A drone's cargo floor has two flaps that swing 90° down. This is the hinge shaft of one flap. Measure along it from the floor's middle.

It turns in plain bushes of 6 mm bore, whose inner flanges face each other at ±145 mm and whose outer ends are at ±149. The flap is 3 mm thick and 289.6 mm long. Its upper face lies 2 mm below the hinge axis, and M2.5 x 8 screws come up through it at 0, ±46, ±110 and ±135.

At +153.1 a lever with a 6 mm bore and a 4.4 mm hub drives the shaft through a 2 mm cross pin. A fixed wall passes 4.5 mm above the axis.

At worst the flap carries 30 N, 45 mm from the axis, and the lever's link pulls with 100 N, about 6 mm outside the bush. It must run freely in rain. 120 a year.

Drawn 7075 bar of 8 mm fits under the wall with half a millimetre to spare. I turn a journal of 5.95 mm at each end and leave shoulders at ±144.9 mm, so the shaft has 0.1 mm of play at each flange. The front journal ends flush with its bush; the rear one runs on to 155.3 for the lever.

A flat milled 2 mm from the axis seats the flap and leaves 6 mm of metal. The screws reach 5 mm into that, so their tips stay inside. The flat, the seven tapped holes and the pin's hole are made in one set-up, which keeps lever and flap at the right angle to each other.

The torque is 30 x 45 = 1.35 N m, or 33 MPa in the plain journal. Even four times that beside the cross hole stays well below what 7075 bears. The link's pull adds about 29 MPa of bending. Anodising keeps the journals from corroding.

CAD program (build123d, mm):

```python
"""Flap shaft. Along y: drawn bar with a turned journal at each end, and the flat that carries the flap. Drawn upside down: the flat is on top here, and faces down in the drone."""

from build123d import *

PLATE = 2
PIN_D = 2
CAGE_Y = 146
WALL_Y = CAGE_Y + PLATE
HINGE_D = 6
HINGE_BAR = 8
HINGE_FLAT = 2
FLAP_HALF = CAGE_Y - 1.2
FLAP_SCREWS = (-135, -110, -46, 0, 46, 110, 135)
LEVER_HUB = 4.4
LEVER_Y = 153.1
LOW = (Align.CENTER, Align.CENTER, Align.MIN)
CUT = Mode.SUBTRACT


def block(x, y, z, mode=Mode.ADD):
    """A box between two values on each axis."""
    with Locations((sum(x) / 2, sum(y) / 2, sum(z) / 2)):
        Box(abs(x[1] - x[0]), abs(y[1] - y[0]), abs(z[1] - z[0]), mode=mode)


def bore(at, way, d, depth):
    """A flat-bottomed hole from a point, going the given way."""
    with Locations(Plane(at, z_dir=way)):
        Cylinder(d / 2, depth, align=LOW, mode=CUT)


SHAFT_ENDS = (-WALL_Y - 1, LEVER_Y + LEVER_HUB / 2)
SHAFT_FIT, SHAFT_SHOULDER, SHAFT_CHAMFER = HINGE_D - 0.05, FLAP_HALF + 0.1, 0.4

with BuildPart() as shaft:
    with BuildSketch(Plane.XZ.offset(-SHAFT_ENDS[1])):
        Circle(SHAFT_FIT / 2)
    extrude(amount=SHAFT_ENDS[1] - SHAFT_ENDS[0])
    chamfer(shaft.edges().filter_by(GeomType.CIRCLE), SHAFT_CHAMFER)
    with Locations(Plane.XZ):
        Cylinder(HINGE_BAR / 2, 2 * SHAFT_SHOULDER)
    block((-HINGE_D, HINGE_D), (-SHAFT_SHOULDER, SHAFT_SHOULDER), (HINGE_FLAT, HINGE_D), CUT)
    for y in FLAP_SCREWS:
        bore((0, y, HINGE_FLAT), (0, 0, -1), 2.5, HINGE_BAR)
    bore((0, LEVER_Y, HINGE_D), (0, 0, -1), PIN_D, 2 * HINGE_D)

result = shaft.part
```
